In a wheel motor the wound stator stands still and the magnets turn round it. The part wanted here holds the stator on the axle.

Datum: the face of the axle's 24 mm collar, outward positive.

- Axle seat: 22.05 mm, knurled, 12 mm long from the collar. A bearing begins at 12.
- Stator: 76 mm bore, 24 mm long, its middle at 7. Its keyway is 3.1 mm wide and 2 mm deep.
- Beyond the stator's ends, the winding comes in to 42 mm radius.
- A sensor board is held by two M3 screws at 30.5 mm radius, 30 degrees either side of its middle. The keyway must stand 90 degrees counter-clockwise from that middle, seen from the outer end, or the motor is timed wrongly.
- Torque: 14 N m peak. The winding gets warm.
- The space is sealed and dry.
- 200 a year.

Bore and rim must run true to each other, because the stator's air gap depends on both. They are turned in one chucking from 6061, which also leads the winding's heat to the axle. Inside a sealed hub it needs no coating.

A 10 mm web sits against the collar and is pressed on the knurl, where 14 N m is about 1.3 kN at the seat's radius. The rim is 3 mm thick and 75.94 mm across, which leaves a film for adhesive. Over the stator's bore the bond sees only 0.06 MPa. A 79 mm lip at the inner end sets the stator's place and stays inside the winding.

Six 17 mm holes lighten the web. The two M3 threads lie between them, and so does a radial 3 mm hole for a pin. The pin is 8 mm long and stands 1.5 mm out of the rim into the keyway, so the stator can be bonded at only one angle.

The model, in build123d:

```python
"""Stator carrier. Pressed on the axle's knurl; the stator is bonded on its rim, against the stop.

Origin: the stator's middle, on the axle's line; z points outward, and the collar's face is at z = -7. The sensor board's middle faces +x.
"""

import math
from build123d import *

def polar(length, angle):
    return length * math.cos(math.radians(angle)), length * math.sin(math.radians(angle))


BEARING = (17, 40, 12)
INNER_BEARING_Z = -29
STATOR_BORE = 76
STATOR_L = 24
GLUE = 0.06
COLLAR = (INNER_BEARING_Z + BEARING[2], -7)
CARRIER_BORE = 22
CARRIER_WEB = 10
CARRIER_RIM = 70
CARRIER_STOP = (79, 2)
CARRIER_HOLES = (6, 17, 24)  # count, size, radius
STATOR_PIN = (3, 8)
STATOR_PIN_IN = 6.5
HALL_SCREW_R = 30.5
HALL_SCREW_ANGLE = 30
STATOR_PIN_AT = Vector(0, STATOR_BORE / 2 - STATOR_PIN_IN, COLLAR[1] + CARRIER_WEB / 2)


def aim(at, way, x=None):
    """The place at a point with its z along a direction."""
    return Plane(at, x_dir=x, z_dir=way).location


Y = Vector(0, 1, 0)
SIDES = ENDS = (1, -1)
HALL_SCREWS = [polar(HALL_SCREW_R, s * HALL_SCREW_ANGLE) for s in SIDES]
ON_FLOOR = (Align.CENTER, Align.CENTER, Align.MIN)


def half_section(*points):
    """A closed outline of (radius, z), to revolve about Z."""
    with BuildSketch(Plane.XZ) as section:
        with BuildLine():
            Polyline(*points, close=True)
        make_face()
    return section.sketch


bore, rim, inner, stop, half = CARRIER_BORE / 2, (STATOR_BORE - GLUE) / 2, CARRIER_RIM / 2, CARRIER_STOP[0] / 2, STATOR_L / 2
near, far, low = COLLAR[1], COLLAR[1] + CARRIER_WEB, -half - CARRIER_STOP[1]
with BuildPart() as carrier:
    revolve(half_section(
        (bore + 0.5, near), (inner, near), (inner, low), (stop, low), (stop, -half), (rim, -half), (rim, half - 0.5), (rim - 0.5, half), (inner, half), (inner, far), (bore, far), (bore, near + 0.5)), Axis.Z)
    with PolarLocations(CARRIER_HOLES[2], CARRIER_HOLES[0]):
        Hole(CARRIER_HOLES[1] / 2)
    with Locations(*HALL_SCREWS):
        Hole(3 / 2)
    with Locations(aim(STATOR_PIN_AT, Y)):
        Cylinder(STATOR_PIN[0] / 2, STATOR_PIN[1], align=ON_FLOOR, mode=Mode.SUBTRACT)

result = carrier.part
```
